This bracket holds up the left front of a mower's hood and carries a work lamp behind the hood's front wall. Datum: the inner foot screw, on top of the frame; x outward, y rearward, z up. Two M8 screws hold the foot, at x 0 and 38. The hood's underside is at z 193, with M6 screws from above at y 106, x −3 and 134; their nuts must stay captive. The hood's front wall hangs at y 28 down to z 117. The lamp, 80 mm wide, 48 high and 49 deep, faces forward through that wall, centred at x 28 and z 161; its back rests at y 81 on two M5 screws 50 mm apart, and its cable leaves rearward. Someone may lean on the hood with 300 N here. It shakes with the engine and gets wet.

The foot is in front of the hood's wall and the lamp's back is behind it, so the bracket has to pass under the wall. One strip of 4 mm S235, laser-cut and folded four times, does this like a stair: up from the foot, back at z 113 with 4 mm to spare under the wall, up behind the lamp, and back again under the hood.

The strip is 92 mm wide, which covers the lamp and both foot screws. Leaning on the hood bends the strip most in its lower riser: 300 N × 81 mm = 24 N m, or about 100 MPa. The outer hood screw lies beyond the strip, so the top flange has an ear that reaches out to it. Someone who leans on the hood's corner, right over that screw, puts the whole load there: 300 N × 59 mm = 17.7 N m. An ear that ended level with the rest of the flange would be 26 mm deep and see about 255 MPa, which is above the 235 MPa at which S235 yields. So the top flange runs back to y 138 from x 40 outward; the ear is 45 mm deep and sees about 150 MPa.

The top flange has 8.7 mm holes for pressed-in M6 nuts, so the hood can be screwed down from above. Behind the lamp are two 5.5 mm screw holes and a 10 mm hole for its cable. The bracket is powder-coated.

The model, in FreeCAD:

```python
"""Left stand. A stair of four folds: foot, lamp shelf, and the flange that the hood is screwed to.

The inner foot screw is at x 284, y -153; z = 0 is the top of the frame, 445 above the ground."""

import math

import FreeCAD as App
import Part
from FreeCAD import Vector

SHEET = 2
PLATE = 4
CLEAR = {3: 3.4, 4: 4.5, 5: 5.5, 6: 6.6, 8: 9, 10: 11, 12: 13, 16: 17, 20: 20.5}
CLINCH_D = 8.7
FRAME_TOP = 445
GUIDE_PLATE = (252, -168, 24)
HOOD_TOP = 640
HOOD_BOLTS = [(281, -47), (418, -47)]
LAMP_X = 312
LAMP_Z = 606
STAND_IN, STAND_OUT, STAND_FACE, STAND_SHELF, STAND_BACK = 267, 359, -130, 558, -72
STAND_SCREWS = [(284, -153), (322, -153)]
BOX_TOP = HOOD_TOP - SHEET
AHEAD = Vector(0, -1, 0)


def folded(points, t, r=None):
    """Section of a folded strip of thickness t that lies to the left of points; r is the inside radius of its bends."""
    r, points = r or t, [Vector(*p) for p in points]
    ways = [(b - a).normalize() for a, b in zip(points, points[1:])]
    lefts = [Vector(-w.y, w.x, 0) for w in (ways[0], *ways, ways[-1])]
    backs = [p + (a + b) * (t / (1 + a.dot(b))) for p, a, b in zip(points, lefts, lefts[1:])]
    point_radii, back_radii = [0] * len(points), [0] * len(points)
    for k in range(1, len(points) - 1):
        left_turn = ways[k - 1].cross(ways[k]).z > 0
        point_radii[k], back_radii[k] = (r + t, r) if left_turn else (r, r + t)
    front = [(p.x, p.y, radius) for p, radius in zip(points, point_radii)]
    back = [(p.x, p.y, radius) for p, radius in zip(backs, back_radii)]
    return outline(front + back[::-1])


def outline(points, r=0):
    """A polygon; a third number in a point, or else r, rounds that corner."""
    corners = [Vector(p[0], p[1], 0) for p in points]
    starts, ends, arcs = [], [], []
    for k, p in enumerate(points):
        corner = corners[k]
        radius = p[2] if len(p) > 2 else r
        if not radius:
            starts.append(corner)
            ends.append(corner)
            arcs.append(None)
            continue
        u = (corners[k - 1] - corner).normalize()
        v = (corners[(k + 1) % len(corners)] - corner).normalize()
        half = u.getAngle(v) / 2
        start = corner + u * (radius / math.tan(half))
        end = corner + v * (radius / math.tan(half))
        middle = corner + (u + v).normalize() * (radius / math.sin(half) - radius)
        starts.append(start)
        ends.append(end)
        arcs.append(Part.Arc(start, middle, end).toShape())
    edges = []
    for k, arc in enumerate(arcs):
        if arc:
            edges.append(arc)
        edges.append(Part.LineSegment(ends[k], starts[(k + 1) % len(starts)]).toShape())
    return Part.Face(Part.Wire(edges))


STAND_END = HOOD_BOLTS[0][1] + 13
EAR_IN, EAR_END = 324, -15  # the ear runs further back than the strip, as someone may lean right over the outer hood screw

stair = [(GUIDE_PLATE[1], FRAME_TOP + PLATE), (STAND_FACE, FRAME_TOP + PLATE), (STAND_FACE, STAND_SHELF), (STAND_BACK, STAND_SHELF), (STAND_BACK, BOX_TOP), (STAND_END, BOX_TOP)]
section = folded([(y, z - FRAME_TOP) for y, z in stair[::-1]], PLATE)
section.Placement = App.Placement(Vector(STAND_IN, 0, 0), App.Rotation(Vector(1, 1, 1), 120))  # x to y, y to z
strip = section.extrude(Vector(STAND_OUT - STAND_IN, 0, 0))

root, tip = STAND_BACK + 3 * PLATE, HOOD_BOLTS[1][0] + 12
ear = outline([(EAR_IN, root), (tip, root, 6), (tip, EAR_END, 6), (EAR_IN, EAR_END, 6)])
ear.translate(Vector(0, 0, BOX_TOP - FRAME_TOP - PLATE))
stand = strip.fuse(ear.extrude(Vector(0, 0, PLATE))).removeSplitter()

holes = [Part.makeCylinder(CLINCH_D / 2, PLATE, Vector(x, y, BOX_TOP - FRAME_TOP - PLATE)) for x, y in HOOD_BOLTS]
holes += [Part.makeCylinder(CLEAR[8] / 2, PLATE, Vector(x, y, 0)) for x, y in STAND_SCREWS]
holes += [Part.makeCylinder(CLEAR[5] / 2, PLATE, Vector(LAMP_X + s * 25, STAND_BACK, LAMP_Z - FRAME_TOP), AHEAD * -1) for s in (-1, 1)]
holes.append(Part.makeCylinder(10 / 2, PLATE, Vector(LAMP_X, STAND_BACK, LAMP_Z - FRAME_TOP), AHEAD * -1))  # lamp cable

result = stand.cut(holes)
Part.show(result)
```
